Between a toy drone's battery and its flight board there has to be a roof that keeps the pouch from chips and solder and holds the board up. Its seat is the height datum: a bulkhead in front at y -18 to -17, bosses at (±12.4, 8.2) and the ends of two rails at (±11.2, 21.5), y aft from the rotor centre. Beside the bosses the bay's walls stand 28.6 mm apart. The pouch is 20 mm wide, runs from y -15.8 to 22.2 and lies 0.8 mm below the seat.

The board's underside is 3.2 mm up. Two 1.4 mm screws pass through board and roof into the bosses, and the board, 0.8 mm thick, has 1.2 mm locating holes at (±10.4, 17.3). The battery's socket, 7 mm wide, hangs from the board down to the seat, with its back at y 21.5. Plugging in pushes it forward with 20 N. A rib on the centre line, with its rear end at y -18.14, stands 1 mm above the seat and can take that push. Door posts begin at y 22.9. Make 100,000 a year.

The 20 N push must not end in the socket's solder joints. A notch in the rear edge stops 0.05 mm from the socket's back. The board's holes have 0.1 mm of play a side, so the board must be pressed forward until the socket touches before the screws are tightened; otherwise their grip can leave the push to the solder. Once the socket touches, the cover takes the push. It passes it to its two screws and, after about 0.2 mm of play, to the rib in front. Across the slotted part, 9.7 mm of width is left at 1 mm thickness, so the mean stress is about 2 MPa.

ABS, injection moulded, gives plate, posts and pins in one piece. The plate is 23.3 x 40.8 x 1 mm. Twelve slots take about 0.4 g out of it, and its lower face stays smooth toward the pouch.

Posts 2.2 mm high carry the board at six points. Two are ears that share the board's screws, so the cover needs none of its own. The two rear posts end in 1 mm pins for the board's holes, and the two front ones are plain rests.

The part in CadQuery (millimetres):

```python
"""Cell cover. Z = 0 is the floor under the aircraft; the seat lies at z = 26."""

import cadquery as cq

BAY_BOTTOM = 16.7
WALL, RIB_T = 1, 1.15
FIT = 0.1  # a side, between mouldings
BAY_FLOOR = BAY_BOTTOM + WALL
CELL, CELL_HEAD = (20, 38, 7.5), 2  # 752038 pouch, and what its protection board adds to the length
CELL_PLAY, CELL_SWELL = 0.5, 0.8  # free beside it, and above it for swelling
CELL_PAD, PAD_SQUEEZE = (18, 6.5, 1.5), 0.4  # foam ahead of the cell
DOOR_Y = 24.2
CELL_FRONT = DOOR_Y - CELL_HEAD - CELL[1]
BULKHEAD_Y = CELL_FRONT - CELL_PAD[2] + PAD_SQUEEZE  # the face that carries the foam
RAIL_X = CELL[0] / 2 + CELL_PLAY
JAMB_Y = 22.9
COVER_Z, COVER_T = BAY_FLOOR + CELL[2] + CELL_SWELL, 1
COVER_SLOTS, COVER_SLOT, COVER_SLOT_PITCH = 4, (16, 3.4), (4.9, 18)  # two rows; the strip between the ears splits the rear one
CLEAR_D = 1.6
BOARD_Z, BOARD_T = 29.2, 0.8
BOARD_TOP = BOARD_Z + BOARD_T
BOARD_SCREWS = [(hand * 12.4, 8.2) for hand in (1, -1)]
BOARD_RESTS, BOARD_PINS = ([(hand * x, y) for hand in (1, -1)] for x, y in ((10.4, -10.9), (10.4, 17.3)))
PIN_D, SPACER_D = 1, 3.6
CELL_PORT = (0, 28, 90)
BT2 = (2.5, 6.5, 3.2)


def make_cell_cover():
    # The bay's roof: it keeps the cell from the board and the leads, and carries the board
    front, rear, half = BULKHEAD_Y - RIB_T + FIT, JAMB_Y - FIT, RAIL_X + RIB_T
    x, y = BOARD_SCREWS[0]
    top = COVER_Z + COVER_T
    middle = (0, (front + rear) / 2, COVER_Z)

    cover = cq.Workplane("XY", origin=middle).rect(2 * half, rear - front).extrude(COVER_T).edges("|Z").fillet(0.5)
    slots = (
        cq.Workplane("XY", origin=middle)
        .rarray(*COVER_SLOT_PITCH, COVER_SLOTS, 2)
        .slot2D(*COVER_SLOT, 90)
        .extrude(COVER_T)
    )
    # ears, which fit between the bay's walls
    ears = cq.Workplane("XY", origin=(0, y, COVER_Z)).slot2D(2 * x + SPACER_D, SPACER_D).extrude(COVER_T)
    # the cell's socket bears on the end of this notch
    notch = (
        cq.Workplane("XY", origin=(0, CELL_PORT[1] - BT2[1] - 0.05, COVER_Z))
        .rect(nose_of(BT2, 2)[1] + 1 + 2 * FIT, 3, centered=(True, False))
        .extrude(COVER_T)
    )
    cover = cover.cut(slots).union(ears).cut(notch)

    cover = cover.union(cones(BOARD_SCREWS, top, SPACER_D / 2, SPACER_D / 2 - 0.05, BOARD_Z - top))
    cover = cover.cut(
        cq.Workplane("XY", origin=(0, 0, top)).pushPoints(BOARD_SCREWS).circle(CLEAR_D / 2).extrude(3, both=True)
    )
    cover = cover.union(cones(BOARD_RESTS + BOARD_PINS, top, 0.9, 0.85, BOARD_Z - top))
    cover = cover.union(
        cq.Workplane("XY", origin=(0, 0, BOARD_Z)).pushPoints(BOARD_PINS).circle(PIN_D / 2).extrude(BOARD_T)
    )
    return cover.union(cones(BOARD_PINS, BOARD_TOP, PIN_D / 2, PIN_D / 2 - 0.2, 0.3))


def cones(points, z, bottom_radius, top_radius, height):
    """Upright cones standing at height z."""
    cone = cq.Solid.makeCone(bottom_radius, top_radius, height)
    return cq.Workplane("XY", origin=(0, 0, z)).pushPoints(points).eachpoint(lambda loc: cone.moved(loc), True)


def nose_of(series, pins):
    """Length, width and height of a plug's nose."""
    pitch, depth, height = series
    return depth - 1.4, pitch * pins + 1, height - 1.2


result = make_cell_cover()
```
